- Joins ball nut and push rod in an electric cylinder, keeps the nut from turning and carries the magnet that works outside switches.
- Datum: the nut's front shoulder, forward positive.
- Nut: nose M8 x 0.75, 5 long. A guide ring's lip, 9.25 inside and 1 thick, lies on the shoulder and must be held there.
- Rod: 7.98 mm, seating at 10.9, with an M7 x 0.5 male thread reaching back 5.
- Barrel: bore 12, with side channels 2.5 wide and 15 across.
- Magnet: two half rings, 11.5 x 9.7 x 2.5, centred at 8.5. Their field must not be diverted.
- At full stroke a rubber stop, 11.6 x 8.4, lies at 12.9; leave 0.5 to it.
- Loads: 113 N both ways; 0.02 N m from the motor, and 3 N m if a fitter slips.
- It is screwed on and held with spanners.
- Yearly need: 800.

Brass C360 suits all three jobs: it is non-magnetic, slides in the aluminium channels and cuts freely. The piece is turned and threaded from both ends, and the keys are milled from the solid, so there is no joint between key and body.

Each key is 2.44 mm wide, leaving 0.06 mm of play, and 6.1 mm long, with a lead-in at the front. Together they span 14.7 mm. A slip of 3 N m puts 225 N on each, or about 26 MPa on the flank; the motor alone gives 1.5 N. Between the keys the body is milled to flats 10 mm across for a spanner.

A tail of 9.2 mm diameter and 1.1 mm length seats on the nut inside the guide ring's lip. The keys' rear faces then hold the lip with 0.1 mm to spare. A groove 2.6 mm long takes the magnets. The 11.7 mm front flange ends at 12.4 mm and meets the rubber stop squarely.

CAD program (build123d, mm):

```python
"""Piston."""

from build123d import *

FRAME = 20
EDGE = 0.2  # edge break
BORE = 12
CHANNEL_W = 2.5  # key channels
ROD_D = 8
ROD_THREAD = 7  # M7 x 0.5 into the piston
PISTON_L = 12.4
PISTON_D = 11.7  # its front flange, which meets the bumper
PISTON_FLATS = 10
PISTON_WAIST = 9.4  # across the roots of the keys
PISTON_CORNER = 2.5
PISTON_TAIL = 9.2  # seats on the ball nut
PISTON_TAIL_L = 1.1
PISTON_PILOT = 1.5
PISTON_THREAD_L = 5.2
PISTON_RELIEF = 1.3
PISTON_RELIEF_D = 8.2
KEY_L = 6.1
KEY_SPAN = 14.7
KEY_PLAY = 0.06
KEY_ROOT = 1.2
KEY_LEAD = 0.6
MAGNET_BORE = 9.7
MAGNET_L = 2.5
MAGNET_PLAY = 0.1  # bond line, on the diameter and the length
NUT_THREAD = 8  # M8 x 0.75


def half_section(points):
    """Sketch of a turned outline, from (diameter, z) points."""
    with BuildSketch(Plane.XZ) as section:
        with BuildLine():
            Polyline([(d / 2, z) for d, z in points], close=True)
        make_face()
    return section.sketch


keys_end, pilot, relief_end = PISTON_TAIL_L + KEY_L, PISTON_L - PISTON_PILOT, PISTON_THREAD_L + PISTON_RELIEF
seat, flange = MAGNET_BORE - MAGNET_PLAY, keys_end + MAGNET_L + MAGNET_PLAY
outside = [(PISTON_TAIL, 0), (PISTON_TAIL, PISTON_TAIL_L), (KEY_SPAN, PISTON_TAIL_L), (KEY_SPAN, keys_end - KEY_LEAD), (KEY_SPAN - 2 * KEY_LEAD, keys_end),
           (seat, keys_end), (seat, flange), (PISTON_D, flange), (PISTON_D, PISTON_L - EDGE), (PISTON_D - 2 * EDGE, PISTON_L)]
inside = [(ROD_D + 2 * EDGE, PISTON_L), (ROD_D, PISTON_L - EDGE), (ROD_D, pilot), (ROD_THREAD, pilot), (ROD_THREAD, relief_end),
          (PISTON_RELIEF_D, relief_end), (PISTON_RELIEF_D, PISTON_THREAD_L), (NUT_THREAD, PISTON_THREAD_L), (NUT_THREAD, 0)]
with BuildPart() as piston:
    revolve(half_section(outside + inside), Axis.Z)
    with BuildSketch(Plane.XY.offset(PISTON_TAIL_L)) as relief:  # leaves the keys and the spanner flats
        Circle(FRAME / 2)
        RectangleRounded(PISTON_WAIST, PISTON_FLATS, PISTON_CORNER, mode=Mode.SUBTRACT)
        Rectangle(FRAME, CHANNEL_W - KEY_PLAY, mode=Mode.SUBTRACT)
        fillet([v for v in relief.vertices() if abs(v.X) < BORE / 2 and abs(v.Y) < CHANNEL_W / 2], KEY_ROOT)
    extrude(amount=KEY_L, mode=Mode.SUBTRACT)

result = piston.part
```
